- Purpose: to guard the water drip inside a lamp's carbide chamber, keep lumps and lime off it, and spread the water into the charge.
- Datum: the flange it stands on. A 9.7 mm peg rises 14 mm from that flange.
- A water tube 8 mm across comes down on the same axis as the halves are screwed together. Its nose, tapered to 4 mm, ends 25.5 mm above the datum.
- A fixed hub hangs above, its underside at 82.5 mm.
- The chamber's mouth is about 54 mm wide inside its thread, with its rim at 100.7 mm. Fingers must reach the part from there, and it must come out with the spent lime without tools.
- Carbide lumps: 13 to 25 mm, poured in around it.
- Water: about 0.75 mL/min, more at the start.
- 200 a year.

No lump may get inside, yet the water tube must pass. Stock C260 tube of 12 × 1 mm has a 10 mm bore. That leaves 1 mm all round the water tube and is too narrow for a 13 mm lump.

The top is sawn at 45°, so lumps roll off it. The tube is 73 mm long on its axis and 79 mm at its highest point. That is 3.5 mm under the hub and about 22 mm below the mouth, where fingers reach it.

Six 2 mm holes are drilled right through, 9 mm apart and each a quarter turn from the last, giving twelve outlets. The lowest row is centred at 15 mm, so its edge is level with the peg's top and little water stands there. If lime blocks the lower rows, the water rises to the next.

It simply slips over the peg, with nothing to undo.

CAD program (OpenSCAD, mm):

```openscad
// Distributor. Too narrow for a lump of carbide, which rolls off the mitre; it
// ends about 22 mm below the chamber's mouth, where fingers still reach it to
// lift it out.

$fn = 96;

distributor_d = 12;
distributor_wall = 1;
distributor_h = 73;
mitre = 45;
weep_d = 2;
weep_first = 15;
weep_step = 9;
weep_rows = 6;
distributor_bore = distributor_d - 2 * distributor_wall;
eps = 0.01;

module make_ring(d, bore, h) {
    difference() {
        cylinder(d = d, h = h);
        translate([0, 0, -eps])
            cylinder(d = bore, h = h + 2 * eps);
    }
}

// Cross holes of the distributor, each row a quarter turn from the last.
module weeps() {
    for (row = [0 : weep_rows - 1])
        translate([0, 0, weep_first + row * weep_step])
            rotate([0, 90, row * 90])
                cylinder(d = weep_d, h = 2 * distributor_d, center = true);
}

// Everything above the mitre, which climbs towards +x
module above_mitre() {
    reach = 2 * distributor_d;
    rise = reach * tan(mitre);
    translate([0, 0, distributor_h])
        rotate([90, 0, 0])
            linear_extrude(height = 2 * distributor_d, center = true)
                polygon([[-reach, -rise], [reach, rise], [-reach, rise]]);
}

difference() {
    make_ring(distributor_d, distributor_bore, distributor_h + distributor_d);
    above_mitre();
    weeps();
}
```
